Needed: the first gear of a two-stage reduction in a hand-sized flapping robot, 20 a year.

- It sits on a plain 1 mm motor shaft that ends 5.4 mm from the motor's mounting face. There is no flat or key.
- It drives a 32-tooth brass wheel of module 0.3, pressure angle 20 degrees, at a centre distance of 6.15 mm. The ratio is 32:9. The wheel may be cut with any profile shift.
- The wheel's teeth lie 3.8 to 5.0 mm from the motor face and float 0.1 mm each way.
- Speed 19,700 rpm, peak torque 2.8 mN m, a trace of grease.
- Motor and pinion go in together through a 3.8 mm hole in the frame.

Ratio and centre distance leave nine teeth, and at 20 degrees anything under 17 is undercut. A shift of 0.55 modules clears that, since (17 - 9) / 17 = 0.47 is the least. The wheel takes the opposite shift, so the centres stay at 6.15 mm.

Shifting makes the tips pointed, so they are cut back by 0.25 modules to a land of 0.13 mm. The tip circle is then 3.48 mm and passes the 3.8 mm hole with 0.16 mm a side.

Free-cutting brass hobs cleanly at this module. Peak tooth force is 2.8 / 1.35 = 2.1 N, which is light for it. The face is 2 mm wide, 0.4 mm more than the wheel's at each side, so the wheel's float never costs contact.

With no key, the 0.99 mm reamed bore is pressed on with retaining compound. There is 0.64 mm of brass between bore and tooth root.

The part in build123d (millimetres):

```python
"""Motor pinion. z = 0 is its far end, flush with the shaft's end and 5.4 from the motor's mounting face; +z runs toward the motor."""

import math
from build123d import *

MODULE = 0.3
PRESSURE_ANGLE = 20
BACKLASH = 0.03
SHIFT, TIP_CUT = 0.55, 0.25  # in modules: the pinion is shifted clear of undercut, and its tips are cut back to a land of 0.13
MOTOR_TEETH = 9
MOTOR_PINION_WIDTH = 2
CRANK_SHAFT_LENGTH = 13
BRASS_BORE = 0.99  # reamed, pressed on the motor shaft with retaining compound
LEAD_IN, FINE_LEAD_IN = 0.2, 0.1


def polar(origin, radius, angle):
    return origin[0] + radius * math.cos(math.radians(angle)), origin[1] + radius * math.sin(math.radians(angle))


DOWN = (Align.CENTER, Align.CENTER, Align.MAX)


def tip_radius(teeth, shift=0.0):
    return MODULE * (teeth / 2 + 1 + shift - (TIP_CUT if shift > 0 else 0))


def teeth_sketch(teeth, shift=0.0):
    """Involute spur gear with a tooth on +x."""
    pressure = math.radians(PRESSURE_ANGLE)
    pitch = MODULE * teeth / 2
    base, tip, root = pitch * math.cos(pressure), tip_radius(teeth, shift), pitch - MODULE * (1.25 - shift)
    thickness = MODULE * (math.pi / 2 + 2 * shift * math.tan(pressure)) - BACKLASH

    def half(radius):
        roll = math.acos(min(base / radius, 1))
        return math.degrees(thickness / (2 * pitch) + math.tan(pressure) - pressure - math.tan(roll) + roll)

    start = max(base, root)
    flank = [start, (start + tip) / 2, tip]
    with BuildSketch(mode=Mode.PRIVATE) as gear:
        with BuildLine():
            for k in range(teeth):
                middle, step = 360 * k / teeth, 360 / teeth
                for side in (-1, 1):
                    ThreePointArc([polar((0, 0), r, middle + side * half(r)) for r in flank])
                    if start > root:
                        Line([polar((0, 0), r, middle + side * half(start)) for r in (root, start)])
                ThreePointArc([polar((0, 0), tip, middle + side * half(tip)) for side in (-1, 0, 1)])
                ThreePointArc([polar((0, 0), root, middle + a) for a in (half(start), step / 2, step - half(start))])
        make_face()
    return gear.sketch


def led_in_hole(diameter, lead_in=LEAD_IN, depth=CRANK_SHAFT_LENGTH):
    """A hole with a 45 degree lead-in at z = 0, running down from there."""
    with BuildPart(mode=Mode.PRIVATE) as hole:
        Cylinder(diameter / 2, depth, align=DOWN)
        Cone(diameter / 2, diameter / 2 + lead_in, lead_in, align=DOWN)
    return hole.part


with BuildPart() as pinion:
    extrude(teeth_sketch(MOTOR_TEETH, SHIFT), amount=MOTOR_PINION_WIDTH)
    with Locations((0, 0, MOTOR_PINION_WIDTH)):
        add(led_in_hole(BRASS_BORE, FINE_LEAD_IN), mode=Mode.SUBTRACT)

result = pinion.part
```
